Each side of a 230 g toy fighting robot runs on one large wheel, which carries about 1.1 N, transmits up to 0.04 N m and takes knocks from the side. With the tyre's inner face as datum, the soft tyre is 8.6 mm wide and 60 mm across as moulded, with a bore 2 % under the 57 mm diameter that it is stretched over, the knurled 3 mm steel axle ends 7.8 mm outboard, the gearbox's bearing ends 3.8 mm inboard, and the robot's width limit lies 18 mm outboard. The outer face is in full view, and 200,000 a year are pressed on during assembly.

Side knocks could roll the tyre off, so it lies in a groove 0.8 mm deep between two flanges. The tyre still stands at least 0.7 mm above them. Two mould slides form the groove.

The wheel is one ABS moulding. A bore of 2.96 mm, 10.3 mm long, takes the knurl, and its closed floor stops the axle at the right depth, so the press needs no gauge. The hub's foot reaches 2.5 mm inboard and stays 1.3 mm from the bearing.

Behind the face the wheel is hollow, with about 1.1 to 1.2 mm at face and rim. Six ribs tie hub to rim, because the thin face alone would flex under a side blow. At the root they are about 0.65 mm thick, or about 60 % of the face, which is the rule behind a face in full view; ribs of 1.05 mm would be about 95 % as thick as the face, and likely to show through as six sink marks. The thin ribs reach 1 mm further inboard than such thick ones would, to 5 mm outboard of the datum, so that the face is at least as stiff. The face is dished by 1.2 mm within a radius of about 18 mm, and a hollow hub ring stands 12 mm outboard of the datum, inside the width limit.

The model, in CadQuery:

```python
"""Wheel."""

from math import radians, tan
import cadquery as cq

DRAFT, SLIM = 1, 0.6
WALL, THIN = 1.2, 1.1
CORNER_R = 0.6
ROOT_R = 0.4
LEAD_IN = 0.3
WHEEL_W = 10
WHEEL_X = 42
RIM_R = 28.5
FLANGE_R = 29.3
INNER_FLANGE = 1.1
TYRE_W = 8.6
DISH_R, DISH, HUB_R, HUB_TOP, HUB_FOOT = 18, 1.2, 4, 12, -2.5
SPOKES = 6
AXLE = 3
AXLE_L = 33
AXLE_X = 16.8
AXLE_TIGHT = 2.96


def slab(x0, x1, y0, y1, z0, z1, taper=0):
    """A box that narrows from z0 down to z1 by the taper."""
    inset = 2 * (z0 - z1) * tan(radians(taper))
    return (
        cq.Workplane(cq.Plane((0, 0, z0), (1, 0, 0), (0, 0, -1)))
        .center((x0 + x1) / 2, -(y0 + y1) / 2)
        .rect(x1 - x0, y1 - y0)
        .workplane(offset=z0 - z1)
        .rect(x1 - x0 - inset, y1 - y0 - inset)
        .loft()
    )


def revolved(profile):
    return cq.Workplane("XZ").polyline(profile).close().revolve(360, (0, 0), (0, 1))


def bore(z, d, depth):
    """A straight hole with a lead-in."""
    r = d / 2
    return revolved([(0, z), (r + LEAD_IN, z), (r, z + LEAD_IN), (r, z + depth), (0, z + depth)])


def wheel_skin():
    face, dish = WHEEL_W, WHEEL_W - DISH
    front = [(0, dish + 0.5), (HUB_R - 1.5, dish + 0.5), (HUB_R - 1.3, HUB_TOP), (HUB_R - 0.2, HUB_TOP), (HUB_R, dish + 0.6), (HUB_R + 0.6, dish),
             (DISH_R - 1, dish), (DISH_R + 1, face), (FLANGE_R - 0.7, face), (FLANGE_R, face - 0.7)]
    # The tyre lies in a groove between two flanges
    groove = [(FLANGE_R, TYRE_W + 0.1), (RIM_R, TYRE_W), (RIM_R, 0), (FLANGE_R, -0.1), (FLANGE_R, -INNER_FLANGE), (0, -INNER_FLANGE)]
    return revolved(front + groove)


face, dish, bottom = WHEEL_W, WHEEL_W - DISH, AXLE_X + AXLE_L - WHEEL_X
hollow = [(0, -INNER_FLANGE), (RIM_R - THIN, -INNER_FLANGE), (RIM_R - WALL, face - THIN), (DISH_R + 1.4, face - THIN), (DISH_R - 0.7, dish - THIN), (0, dish - THIN)]
hub_l = dish - THIN - HUB_FOOT
hub = revolved([(0, HUB_FOOT), (AXLE, HUB_FOOT), (AXLE + hub_l * tan(radians(DRAFT)), dish - THIN), (0, dish - THIN)])

section = (
    cq.Sketch()
    .polygon(hollow + hollow[:1])
    .vertices(cq.selectors.BoxSelector((1, 1, -1), (RIM_R, face, 1)))
    .fillet(CORNER_R)
)
room = cq.Workplane("XZ").placeSketch(section).revolve(360, (0, 0), (0, 1))

# At the root the ribs are about 60 % as thick as the face, against sink marks
rib = slab(2.5, RIM_R, -0.34, 0.34, face, 5, SLIM)
for i in range(SPOKES):
    room = room.cut(rib.rotate((0, 0, 0), (0, 0, 1), i * 360 / SPOKES))
room = room.cut(hub)

# Round the ribs where they meet the dish, the rim and the hub, and the hub where it meets the dish
room = (
    room.edges()
    .filter(
        lambda e: (e.Center().z > 4.99 and e.Length() < HUB_R)
        or (e.Center().z > 5.01 and e.geomType() != "CIRCLE")
    )
    .fillet(ROOT_R)
)

result = (
    wheel_skin()
    .cut(room)
    .union(hub)
    .cut(bore(HUB_FOOT, AXLE_TIGHT, bottom - HUB_FOOT))
)
```
